This plate holds a 34 kg tool head on a horizontal beam; one head travels and one is fixed, and the same part must serve both. Quantity: 120 a year.

Datum: centre of the carriage plane.
- Four carriages, 44 mm high, at ±55 mm across and ±75 mm in height, each with M5 threads 36 × 32 mm apart. The upper pair locates. On the fixed head two spacer bars, also 44 mm high, take the carriages' place, with the same threads in the same plane.
- The ball screw's axis lies in this plane at mid-height. The plate passes over a screw support 88 mm high that stands 26 mm forward.
- The nut block seats 27 mm forward, centred at −61 mm: M6 screws at ±15 mm across and ±33 mm in height, 6 mm dowels between them.
- The head slides vertically against the front, 42 mm forward, guided by a 40 mm groove 5.5 mm deep. M8 lock screws sit at ±85 mm, 8 mm up and 71 mm down.
- A bar above takes M6 screws at ±22 and ±90 mm, 91 mm up.
- The tool pushes up with 2,000 N, 174 mm forward and 142 mm to the side, toward the other head. The work also pulls it forward with 400 N, 258 mm down.

The push tips the plate with 2,000 × 0.174 = 348 N m, and the pull adds 400 × 0.258 = 103 N m, which makes 451 N m. Over the 150 mm between carriage rows that is 3.0 kN per row. The push also turns the plate in its own plane with 2,000 × 0.142 = 284 N m. Over the 110 mm between the carriages of a row that is 2.6 kN, up on one side and down on the other. So I want a thick plate: S235, 200 × 200 × 44 mm, or 49 mm over the tongue, milled from one piece.

A channel 92 mm high runs across the back, 29 mm deep. It clears the 88 mm screw support by 2 mm above and below and 1 mm in front, and its floor is the nut block's seat. It leaves a 15 mm wall.

The carriages sit in 2 mm recesses. The upper shoulder touches its carriages and locates the plate; the lower one stands 0.5 mm off, so the two rails don't fight.

In front, a tongue 39.94 mm wide and 5 mm high guides the head with 0.06 mm of play. The sixteen M5 screws are sunk, so the head slides over them. Lock holes are made on both sides, so one part serves a left and a right head.

CAD program (CadQuery, mm):

```python
"""Carrier. y = 0 is its back face, 2 mm behind the carriage plane; forward is -y and up is +z."""

import cadquery as cq

SIDES = (-1, 1)
PITCH = {4: 0.7, 5: 0.8, 6: 1.0, 8: 1.25, 10: 1.5, 12: 1.75, 16: 2.0}
CLEAR = {4: 4.5, 5: 5.5, 6: 6.6, 8: 9, 10: 11, 12: 13.5}
COUNTERBORE = {5: 9.5, 6: 11, 8: 15, 10: 18}
FREE_PLAY = 0.5
CARRIAGE_20 = (44, 30, 4.6, 77.5, 50.5, 32, 36, 5, 6)
BEAM_H = 200
WIDTH_RAIL_Z = 75
WIDTH_GROOVE = 2
WIDTH_CARRIAGE_X = 55
WIDTH_HOUSING_X = -61
WIDTH_HOUSING_SCREWS = [(a * 15, b * 33) for a in SIDES for b in SIDES]
WIDTH_HOUSING_DOWELS = [(0, s * 33) for s in SIDES]
CARRIER_SCREW_SINK = 7
CARRIER_W, CARRIER_T, CHANNEL_W, CHANNEL_D = 200, 44, 92, 29
TONGUE_W, TONGUE_H, TONGUE_TOP, SLIDE_PLAY = 40, 5, 68, 0.06
CARRIER_CLAMP_HOLES = [(0, z) for z in (-85, -58, 58)]
BRIDGE_H = 24
BRIDGE_Z = 79
BRIDGE_SCREW_X = (-90, -22, 22, 90)
LOCK_X, LOCK_Z = 85, (8, -71)


def grid(across, along):
    return [(a * across / 2, b * along / 2) for a in SIDES for b in SIDES]


def moved(spots, a=0, b=0):
    return [(p + a, q + b) for p, q in spots]


CARRIER_SHOULDERS = [s * (WIDTH_RAIL_Z - CARRIAGE_20[0] / 2 - play) for s, play in zip(SIDES, (FREE_PLAY, 0))]
WIDTH_CARRIAGES = grid(2 * WIDTH_CARRIAGE_X, 2 * WIDTH_RAIL_Z)
CARRIER_SCREWS = [spot for x, z in WIDTH_CARRIAGES for spot in moved(grid(CARRIAGE_20[6], CARRIAGE_20[5]), x, z)]
BRIDGE_SCREWS = [(x, BRIDGE_Z + BRIDGE_H / 2) for x in BRIDGE_SCREW_X]


def tapped(part, spots, m, depth):
    """Blind threads, with the core hole three pitches deeper."""
    part = part.pushPoints(spots).hole(m, depth)
    return part.pushPoints(spots).hole(m - PITCH[m], depth + 3 * PITCH[m])


def counterbored(part, spots, m, sunk=None):
    return part.pushPoints(spots).cboreHole(CLEAR[m], COUNTERBORE[m], sunk or m + 1)


low, high = CARRIER_SHOULDERS
front = cq.Workplane("XZ", origin=(0, -CARRIER_T, 0))
tongue_front = cq.Workplane("XZ", origin=(0, -CARRIER_T - TONGUE_H, 0))

carrier = (
    cq.Workplane("YZ")
    .polyline([
        (-CARRIER_T, -BEAM_H / 2),
        (-WIDTH_GROOVE, -BEAM_H / 2),
        (-WIDTH_GROOVE, low),
        (0, low),
        (0, -CHANNEL_W / 2),
        (-CHANNEL_D, -CHANNEL_W / 2),
        (-CHANNEL_D, CHANNEL_W / 2),
        (0, CHANNEL_W / 2),
        (0, high),
        (-WIDTH_GROOVE, high),
        (-WIDTH_GROOVE, BEAM_H / 2),
        (-CARRIER_T, BEAM_H / 2),
    ])
    .close()
    .extrude(CARRIER_W / 2, both=True)
    .copyWorkplane(front)
    .moveTo(0, (TONGUE_TOP - BEAM_H / 2) / 2)
    .rect(TONGUE_W - SLIDE_PLAY, TONGUE_TOP + BEAM_H / 2)
    .extrude(TONGUE_H)
)

carrier = carrier.copyWorkplane(front)
carrier = counterbored(carrier, CARRIER_SCREWS, 5, CARRIER_SCREW_SINK)
carrier = counterbored(carrier, moved(WIDTH_HOUSING_SCREWS, WIDTH_HOUSING_X), 6)
carrier = carrier.pushPoints(moved(WIDTH_HOUSING_DOWELS, WIDTH_HOUSING_X)).hole(6)
carrier = carrier.pushPoints([(s * LOCK_X, LOCK_Z[0]) for s in SIDES]).hole(8)
carrier = tapped(carrier, [(s * LOCK_X, LOCK_Z[1]) for s in SIDES], 8, 18)
carrier = tapped(carrier, BRIDGE_SCREWS, 6, 14)
carrier = carrier.copyWorkplane(tongue_front).pushPoints(CARRIER_CLAMP_HOLES).hole(CLEAR[6])

result = carrier
```
